- Holds a 24 V supply and, in front of it, the control board of a power converter.
- Datum: the centre of four M4 points on a flat base plate, at x ±62, y ±60.
- The supply is 97 wide, 129 long and 30 high, centred at (−3, −10) and 1 above the base. It is held only by two M3 threads in its left side, at y −42.5 and 34.5, 16 above the base.
- Its screw terminals form a row 66.5 long, centred at (6.5, −69). A screwdriver must reach them from the front before the board goes on.
- The board has M3 fixings at x ±40, y −55 and 62; its back is 44.5 above the base.
- Load: about 0.5 kg, with 5 g knocks.
- The supply's case must be earthed. One a unit, 1,200 a year.

Stacking board over supply calls for a bridge, so the plate is a hat section: 106 wide, 160 long and 36 high, with a 17 mm foot at each side. It is laser cut and bent from 1.5 mm galvanised steel. The supply's case is earthed by a 1.5 mm² green-yellow lead from its PE terminal to a stud on the base plate. The hat's bare surface and the two M3 screws only add to that, and must not stand in for the lead.

The supply hangs on the left wall, through two 3.4 mm holes. Inside, the hat is 103 wide and 34.5 high. That leaves 6 mm at the supply's right and 3.5 above it, and both ends are open for wires and air.

A slot of 66.5 × 9.5 in the top lies over the terminal row, so the supply can be wired in place. It stops 6 mm short of the plate's end, which keeps the edge whole.

Four 4.2 mm holes take pressed M3 standoffs for the board. The load is small: 0.5 × 9.81 × 5 = 25 N in a knock, shared by four screws.

CAD program (CadQuery, mm):

```python
"""Control plate."""

import cadquery as cq

T = 1.5
BEND_R = 1.5
CONTROL_X, CONTROL_Z, HAT_W, HAT_L, HAT_H, HAT_FOOT = -149, 455, 106, 160, 36, 17
HAT_SCREWS = [(x, z) for x in (-62, 62) for z in (-60, 60)]
SUPPLY, SUPPLY_Z, SUPPLY_LIFT, SUPPLY_SCREWS = (97, 129, 30), 445, 1, (-32.5, 44.5)  # holes in its side
SUPPLY_X = CONTROL_X - HAT_W / 2 + T + SUPPLY[0] / 2
SUPPLY_PITCH = 9.5
SUPPLY_ROW = (9.5, 5.5 - SUPPLY[1] / 2)
SUPPLY_WAYS = {name: SUPPLY_ROW[0] + k * SUPPLY_PITCH for k, name in enumerate(("+V2", "+V", "-V", "-V2", "PE", "N", "L"), -3)}
CONTROL_HOLES = [(x, z) for x in (-40, 40) for z in (-55, 62)]
STANDOFF = {3: 4.2, 4: 7.1, 5: 7.1}

x = HAT_W / 2
outer_r = BEND_R + T
plate = (
    cq.Workplane("XZ")
    .moveTo(0, HAT_H - T)
    .lineTo(x - outer_r, HAT_H - T)
    .tangentArcPoint((BEND_R, -BEND_R))
    .lineTo(x - T, outer_r)
    .tangentArcPoint((outer_r, -outer_r))
    .lineTo(x + HAT_FOOT, 0)
    .lineTo(x + HAT_FOOT, T)
    .lineTo(x + BEND_R, T)
    .tangentArcPoint((-BEND_R, BEND_R))
    .lineTo(x, HAT_H - outer_r)
    .tangentArcPoint((-outer_r, outer_r))
    .lineTo(0, HAT_H)
    .mirrorY()
    .extrude(HAT_L / 2, both=True)
)

plate = plate.faces(">Z").workplane(origin=(0, 0, 0)).pushPoints(HAT_SCREWS).hole(4.5)
plate = plate.faces(">Z").workplane(origin=(0, 0, 0)).pushPoints(CONTROL_HOLES).hole(STANDOFF[3])

supply_holes = (
    cq.Workplane("YZ", origin=(-HAT_W / 2, 0, 0))
    .pushPoints([(SUPPLY_Z - CONTROL_Z + v, SUPPLY_LIFT + SUPPLY[2] / 2) for v in SUPPLY_SCREWS])
    .circle(3.4 / 2)
    .extrude(T)
)
terminal_slot = (
    cq.Workplane("XY")
    .center(SUPPLY_X - CONTROL_X + SUPPLY_ROW[0], SUPPLY_Z - CONTROL_Z + SUPPLY_ROW[1])
    .slot2D(len(SUPPLY_WAYS) * SUPPLY_PITCH, SUPPLY_PITCH)  # lets a driver reach the supply's terminals
    .extrude(HAT_H)
)

result = plate.cut(supply_holes).cut(terminal_slot)
```
